We need the outer segment of the middle finger for a child's prosthetic hand, 40 a year. It hinges on a 4 mm pin in a fork with a 5.5 mm slot; with that pin as datum, the fork leaves room for a tongue that runs up and back at about 45 degrees. A shoulder 5 mm long behind the tongue stops the finger straight. When shut, a stop meets a round boss of 6.2 mm, centred 12.5 mm up and 0.5 mm to the front, where the 0.9 mm closing cord is also tied. An elastic cord with a 2.6 mm ferrule pulls it open with 3 N from a point 9.5 mm behind and 5 mm up. The end should reach 38 to 47 mm from the pin. It must grip smooth things and stand a backward knock of 25 N at its end, in rain and sand.

The knock sets the hinge. At 42 mm from the pin, 25 N presses the tongue on its shoulder with 25 × 42 / 5 = 210 N, and the pin takes about 190 N. A tongue 5 mm thick and 7.4 mm deep bears on the pin with 190 / (5 × 4) = 9.5 MPa and keeps 0.25 mm of play a side.

The body is solid, up to 12.5 mm wide, and ends in a dome 42.5 mm from the pin. Its lower front is cut away on a slope, which clears the fork as the finger shuts. The cord comes up a 2.1 mm channel into the boss and is tied through a 2.6 mm cross hole. The elastic cord's ferrule slips sideways into a slotted seat that runs out in a ridge along the back. A fold 0.5 mm deep crosses the front.

It is sintered in PA12 on its side, so that it bends along the layers, then dipped in rubber for grip, end first and no nearer to the pin than 20 mm: a coat on the tongue would take up its 0.25 mm of play, and one lower down would clog the cord's channel and the ferrule's seat.

CAD program (FreeCAD, mm):

```python
"""Middle tip."""

import math

import FreeCAD as App
import Part
from FreeCAD import Vector

CHANNEL_D = 2.1
SHORT_STRIP = {"d": 1.5, "ferrule": 2.6}
FERRULE_L, STRIP_PLAY, STRIP_SLOT, CLEAT_D, CLEAT_NECK = 3, 0.5, 1, 5, 2.8  # a stretched strip slips sideways into its slotted cleats
MIDDLE = {"tongue_d": 7.4, "tongue_w": 5}
PIN_D = 4
PIN_PLAY = 0.3
FINGERS = {
    "Middle": {
        "lean": 30, "chin": 15, "dome": 6, "slant": (12, 0), "tip_crease": [(3.5, 24.5), (-5, 31.2), (-5, 33.4)],
        "tip": [(3, 12.5, -3.5, 9.5), (11, 12.5, -3.5, 9), (17, 12, -4, 9), (21, 11.5, -3, 9), (24, 11, -2, 8.5), (30, 11, -3, 7.5), (36.5, 10, -2.5, 6)],
    },
}
BACK_EYE, CORD_EYE, TIP_CLEAT, TIP_HEEL = (5.4, 5), (-0.5, 12.5), (9.5, 5), (7.5, 6)  # (y, z) on every tip
EYE_D = 6.2
EYE_HOLE_D = 2.6
CREASE_DEEP = 0.5
CORD_IN = (-3.8, -6.2)


def through(xs, rows, x):
    """The row at x on curves that pass through the given rows and never overshoot them."""
    rates = [[(v - u) / (q - p) for u, v in zip(a, b)] for a, b, p, q in zip(rows, rows[1:], xs, xs[1:])]
    slopes = [rates[0], *([2 * p * q / (p + q) if p * q > 0 else 0 for p, q in zip(a, b)] for a, b in zip(rates, rates[1:])), rates[-1]]
    k = max(0, min(len(xs) - 2, sum(p <= x for p in xs) - 1))
    h = xs[k + 1] - xs[k]
    t = (x - xs[k]) / h
    return [(1 + 2 * t) * (1 - t) ** 2 * a + t * (1 - t) ** 2 * h * p + t * t * (3 - 2 * t) * b + t * t * (t - 1) * h * q
            for a, b, p, q in zip(rows[k], rows[k + 1], slopes[k], slopes[k + 1])]


def rim_point(row, turn):
    """The point of a row's outline at that angle from +x. Fullness 2 is an ellipse, 3 is nearly square."""
    z, x0, x1, y0, y1, n = row
    c, s = math.cos(math.radians(turn)), math.sin(math.radians(turn))
    r = (abs(c) ** n + abs(s) ** n) ** (-1 / n)
    return Vector((x0 + x1) / 2 + (x1 - x0) / 2 * r * c, (y0 + y1) / 2 + (y1 - y0) / 2 * r * s, z)


def spline(points, first, final):
    """A cubic spline through points at parameters 0, 1, 2..., with exactly these derivatives at its ends."""
    last = len(points) - 1
    steps = [(first, 0)]
    for k in range(1, last):
        a, b = steps[-1]
        share = 1 / (4 - b)
        steps.append((((points[k + 1] - points[k - 1]) * 3 - a) * share, share))
    slopes = [final]
    for a, b in reversed(steps):
        slopes.append(a - slopes[-1] * b)
    slopes.reverse()
    before = [p - m * (1 / 3) for p, m in zip(points, slopes)]
    after = [p + m * (1 / 3) for p, m in zip(points, slopes)]
    poles = [points[0], after[0], *(after[k] * 2 - before[k + 1] for k in range(1, last)), before[last], points[last]]
    curve = Part.BSplineCurve()
    curve.buildFromPolesMultsKnots(poles, [4] + [1] * (last - 1) + [4], [float(k) for k in range(last + 1)], False, 3)
    return curve.toShape()


def outline_of(row):
    """A row's outline as two splines that meet without a kink."""
    halves = []
    for start in (45, 225):
        ways = [(rim_point(row, turn + 0.5) - rim_point(row, turn - 0.5)) * 15 for turn in (start, start + 180)]
        halves.append(spline([rim_point(row, start + 15 * k) for k in range(13)], *ways))
    return Part.Wire(halves)


def skin(rows, dome=0, count=12):
    """A smooth solid along z through the rows, lofted over so many even sections and closed by a dome of that height."""
    if dome:
        z, x0, x1, y0, y1, n = rows[-1]
        x, y = (x0 + x1) / 2, (y0 + y1) / 2
        rows = [*rows, *((z + dome * math.sqrt(1 - f * f), x + (x0 - x) * f, x + (x1 - x) * f, y + (y0 - y) * f, y + (y1 - y) * f, n) for f in (0.9, 0.7, 0.45, 0.25, 0.08))]
    run = [0]
    for a, b in zip(rows, rows[1:]):
        run.append(run[-1] + math.hypot(b[0] - a[0], max(abs(v - u) for u, v in zip(a[1:], b[1:]))))
    sections = [outline_of(through(run, rows, run[-1] * k / (count - 1))) for k in range(count)]
    return Part.makeLoft(sections, True, False, False, 8)


def inset(rows, wall):
    """Rows one wall further in."""
    return [(z, x0 + wall, x1 - wall, y0 + wall, y1 - wall, n) for z, x0, x1, y0, y1, n in rows]


def limb(rows, fullness):
    return [(z, -w / 2, w / 2, front, back, fullness) for z, w, front, back in rows]


def turned(point, angle):
    """A point (y, z) turned about a hinge; positive closes."""
    c, s = math.cos(math.radians(angle)), math.sin(math.radians(angle))
    return point[0] * c - point[1] * s, point[0] * s + point[1] * c


def shifted(point, by):
    return point[0] + by[0], point[1] + by[1]


def down(slant, skew):
    """A direction that slants backward and toward the thumb from straight down."""
    return Vector(math.tan(math.radians(skew)), math.tan(math.radians(slant)), -1).normalize()


def barrel(at, d, x0, x1):
    """A round lug or hole along x at (y, z)."""
    return Part.makeCylinder(d / 2, x1 - x0, Vector(x0, *at), Vector(1, 0, 0))


def plate(outline, x0, x1):
    """A side outline (y, z) drawn out along x."""
    points = [Vector(x0, y, z) for y, z in outline]
    return Part.Face(Part.makePolygon(points + points[:1])).extrude(Vector(x1 - x0, 0, 0))


def slot(a, b, d, normal):
    """A flat face with round ends at a and b."""
    along = (b - a).normalize() * (d / 2)
    side = normal.cross(b - a).normalize() * (d / 2)
    return Part.Face(Part.Wire([
        Part.LineSegment(a - side, b - side).toShape(),
        Part.Arc(b - side, b + along, b + side).toShape(),
        Part.LineSegment(b + side, a + side).toShape(),
        Part.Arc(a + side, a - along, a - side).toShape(),
    ]))


def link(a, b, d, width, edge=0):
    """A flat link with round ends at a and b (y, z)."""
    face = slot(Vector(-width / 2, *a), Vector(-width / 2, *b), d, Vector(1, 0, 0))
    solid = face.extrude(Vector(width, 0, 0))
    if edge:
        solid = solid.makeFillet(edge, [e for e in solid.Edges if abs(e.CenterOfMass.x) > width / 4])
    return solid


def cleat(end, toward):
    """The boss round a strip's ferrule; toward is the way that the strip leaves."""
    back = -FERRULE_L - 2
    shoulder = CLEAT_NECK - 1.5
    boss = Part.makeCylinder(CLEAT_D / 2, shoulder - back, Vector(0, 0, back))
    boss = boss.makeFillet(1.8, [e for e in boss.Edges if e.CenterOfMass.z < back + 0.01])
    boss = boss.fuse(Part.makeCone(CLEAT_D / 2, CLEAT_D / 2 - 0.4, 1.5, Vector(0, 0, shoulder)))
    boss.Placement = App.Placement(end, App.Rotation(Vector(0, 0, 1), toward))
    return boss


def strip_seat(strip, end, toward, opens=Vector(0, 1, 0), neck=CLEAT_NECK, deep=7):
    """The pocket for a ferrule and the slotted neck that it bears on."""
    wide, hole = strip["ferrule"] + STRIP_PLAY, strip["d"] + STRIP_PLAY
    pocket = slot(Vector(0, 0, 0), Vector(deep, 0, 0), wide, Vector(0, 0, 1)).extrude(Vector(0, 0, -FERRULE_L - STRIP_PLAY))
    seat = pocket.multiFuse([
        Part.makeCylinder(hole / 2, neck),
        Part.makeBox(deep, STRIP_SLOT, neck, Vector(0, -STRIP_SLOT / 2, 0)),
        Part.makeCone((hole - 0.1) / 2, (hole + 2) / 2, 4, Vector(0, 0, neck - 1)),
    ]).removeSplitter()
    seat.Placement = App.Placement(end, App.Rotation(opens, toward.cross(opens), toward, "ZXY"))
    return seat


f = FINGERS["Middle"]

end = Vector(0, *TIP_CLEAT)
toward = App.Rotation(Vector(1, 0, 0), -f["lean"]).multVec(down(*f["slant"]))
slope = (f["chin"] - TIP_HEEL[1]) / 10
eye, guide = Vector(0, *CORD_EYE), Vector(0, *turned(CORD_IN, -f["lean"]))

tip = skin(limb(f["tip"], 2.2), f["dome"], 24)
tip = tip.cut(plate(f["tip_crease"], -10, 10).cut(skin(inset(limb(f["tip"], 2.2), CREASE_DEEP), count=14)))
tip = tip.cut(plate([shifted(TIP_HEEL, (-20, 20 * slope)), TIP_HEEL, shifted(TIP_HEEL, (8, -2)), (16, -5), (-13, -5)], -10, 10))
tip = tip.fuse(link(BACK_EYE, shifted(BACK_EYE, (-0.5, 5)), EYE_D, MIDDLE["tongue_w"], 1)).removeSplitter()
# the tongue reaches across the open joint to its pin
tip = tip.fuse(link((0, 0), (0.8 * BACK_EYE[0], 0.8 * BACK_EYE[1]), MIDDLE["tongue_d"], MIDDLE["tongue_w"])).removeSplitter()
tip = tip.fuse(link(CORD_EYE, shifted(CORD_EYE, (3, 4)), EYE_D, MIDDLE["tongue_w"], 1)).removeSplitter()
# the strip's cleat runs out in a ridge along the back
ridge = Vector(0, BACK_EYE[0] + 1, 20) - end
tip = tip.multiFuse([cleat(end, toward), Part.makeCone((CLEAT_D - 0.4) / 2, 3 / 2, ridge.Length, end, ridge)]).removeSplitter()
for hole in (barrel((0, 0), PIN_D + PIN_PLAY, -8, 8), barrel(BACK_EYE, EYE_HOLE_D, -8, 8), barrel(CORD_EYE, EYE_HOLE_D, -3.5, 3.5)):
    tip = tip.cut(hole)
tip = tip.cut(Part.makeCylinder(CHANNEL_D / 2, 5, eye, guide - eye))
tip = tip.cut(strip_seat(SHORT_STRIP, end, toward))

result = tip
Part.show(result)
```
